This panel closes the rear strip of a robot's top and holds its sockets; 50 a year, and the sockets may change by order.

Measure forwards from the frame's rear face and sideways from its centreline, with plus to the right as you face forwards. The frame is 300 mm wide. M6 nuts slide in its 25 mm wide rails, 12.5 mm from the rear face and 12.5 mm inside each side. The deck begins at 55.5 mm.

Fittings (forwards, sideways):
- antennas, 6.35 mm thread: 36, ±70
- USB sockets, nose 6.5 x 14.5 mm, M3 screws 28 mm apart across the robot: 47 and 33.5, both at +102
- two outlet boards and a network jack, 28 x 32 mm, laid on top, two M3 screws each, at (8.5, −11.8) and (−8.5, 11.8) from their centres: 39.5, at −97.5, −43.5 and +43.5; wires and jack pass below
- battery stop, two M6 screws: 12.5, ±12.5

Plugs are pushed in with up to 50 N. Indoor use.

Because sockets change by order, this is a flat laser-cut sheet: a variant costs only a new cutting file. I use 3 mm 5052, powder coated.

Only the rear edge and the ends rest on rails, so the sockets hang on an overhang. The farther USB socket is 22 mm from the rail; 50 N there on a 50 mm strip gives 50 × 22 / (50 × 9 / 6) = 15 MPa at the rail, and 50 × 17.5 / (33 × 9 / 6) = 18 MPa where the nearer socket's opening takes 17 mm out of the strip. Three millimetres also hold six turns of M3, so all ten small screws go into tapped holes and need no loose nuts.

The blank is 53.5 x 300 mm, 1 mm short of both the rear face and the deck. Ten 6.6 mm holes take the M6 screws: six along the rear rail, one over each side rail and two for the battery stop. Openings are 8 x 17 mm for USB, 21 x 16 mm under boards and jack, and 6.7 mm for antennas. Rear corners are rounded to 12 mm, front ones to 6 mm.

The part in OpenSCAD (millimetres):

```openscad
// Rear panel. The origin is the frame's centre, at the panel's underside; x points to the rear (the rear face is at x = 150), y to the right and z up.

$fn = 96;

CELL = 25;
FRAME = 300;
RAIL_AT = (FRAME - CELL) / 2;
CLEAR_6 = 6.6;  // clearance hole for M6
PANEL_T = 3;
PANEL_IN = 95.5;
PANEL_OUT = 149;
PANEL_R_IN = 6;
PANEL_R_OUT = 12;
PANEL_BOLT_Y = [50, 75, RAIL_AT];
REAR_BOLT_X = 105;
REAR_USB_AT = [[103, 102], [116.5, 102]];
DATA_CUT = [8, 17];
DATA_PITCH = 28;
ANTENNAS_AT = [[114, -70], [114, 70]];
ANTENNA_HOLE = 6.7;
USER_OUTLET_AT = [110.5, -97.5];
DRIVE_OUTLET_AT = [110.5, -43.5];
JACK_AT = [110.5, 43.5];
OUTLETS_AT = [USER_OUTLET_AT, DRIVE_OUTLET_AT, JACK_AT];
OUTLET_CUT = [21, 16];
OUTLET_SCREWS = [[-8.5, -11.8], [8.5, 11.8]];

function cells(count) = [for (k = [0 : count - 1]) (k - (count - 1) / 2) * CELL];

function either_side(at, pitch) = [for (s = [-1, 1]) [at[0], at[1] + s * pitch / 2]];

REAR_BOLTS = [for (y = PANEL_BOLT_Y, s = [-1, 1]) [RAIL_AT, s * y]];
REAR_SIDE_BOLTS = [for (s = [-1, 1]) [REAR_BOLT_X, s * RAIL_AT]];
STOP_BOLTS = [for (y = cells(2)) [RAIL_AT, y]];
USB_TAPS = [for (at = REAR_USB_AT) each either_side(at, DATA_PITCH)];
OUTLET_TAPS = [for (at = OUTLETS_AT, screw = OUTLET_SCREWS) at + screw];

module discs(points, d) {
    for (p = points)
        translate(p) circle(d = d);
}

module rounded_cuts(points, size, r) {
    for (p = points)
        translate(p)
            offset(r = r)
                square([size[0] - 2 * r, size[1] - 2 * r], center = true);
}

module panel_blank() {
    hull()
        for (s = [-1, 1]) {
            translate([PANEL_IN + PANEL_R_IN, s * (FRAME / 2 - PANEL_R_IN)])
                circle(PANEL_R_IN);
            translate([PANEL_OUT - PANEL_R_OUT, s * (FRAME / 2 - PANEL_R_OUT)])
                circle(PANEL_R_OUT);
        }
}

linear_extrude(PANEL_T)
    difference() {
        panel_blank();
        discs(ANTENNAS_AT, ANTENNA_HOLE);
        rounded_cuts(REAR_USB_AT, DATA_CUT, 0.5);
        rounded_cuts(OUTLETS_AT, OUTLET_CUT, 1.5);
        discs(concat(REAR_BOLTS, REAR_SIDE_BOLTS, STOP_BOLTS), CLEAR_6);
        discs(concat(USB_TAPS, OUTLET_TAPS), 3);
    }
```
